The player's chassis floats on springs above a plastic deck. For transport the user must be able to lock it from above, with a screwdriver, and nothing may get lost. Two screws per player do this, so 100,000 a year.

Heights count down from the chassis' top face. The sheet is 1.21 mm thick and has an M4 clinch nut beneath. The deck's tab has its underside at 28 mm and an 8 mm hole. Under the tab go a 12 × 1 mm washer and an M4 lock nut 5 mm high, fixed on the screw. The bottom panel lies at 48 mm.

In play the chassis must be free to rise 2 mm and sway 2 mm. In transit it is drawn down 3 mm and clamped. One head sits in an 11.4 mm hole in the trim. Allow 250 N on one screw.

The screw turns in the chassis and carries its own nut below the deck, so it can't be lost. Turning it out lifts the washer against the tab and draws the chassis down. This takes 2 + 3 = 5 mm, or about seven turns of M4.

Length follows from the stack: 28 mm to the tab, 2 mm of play, 1 mm of washer and 5 mm of nut make 36 mm. The shank is 38 mm, so 2 mm stands past the nut and 10 mm remains above the bottom panel. A 4 mm shank in the 8 mm hole leaves the 2 mm of sway.

It is cold-headed from soft steel, thread-rolled and nickel-plated, since the head is seen. The head is 10.6 mm across, which fits the trim's hole, and 3.4 mm high. Its slot is 1.2 mm wide and 1.6 mm deep. At 250 N the M4 thread carries 250/8.8 = 28 MPa, which is low for this steel.

The model, in FreeCAD:

```python
"""Transit screw."""

import FreeCAD as App
import Part
from FreeCAD import Vector

TRANSIT_L, SLOT_W, SLOT_Z = 38, 1.2, 1.8
TRANSIT_PROFILE = [(0, -TRANSIT_L), (1.5, -TRANSIT_L), (2, 0.5 - TRANSIT_L), (2, 0), (5.3, 0), (5.3, 1.5), (4.3, 2.7), (2.5, 3.4), (0, 3.4)]

points = [Vector(x, 0, z) for x, z in TRANSIT_PROFILE]
profile = Part.Face(Part.makePolygon(points + points[:1]))
piece = profile.revolve(Vector(0, 0, 0), Vector(0, 0, 1), 360)
slot = Part.makeBox(12, SLOT_W, 4 - SLOT_Z, Vector(-6, -SLOT_W / 2, SLOT_Z))

result = piece.cut(slot)
Part.show(result)
```
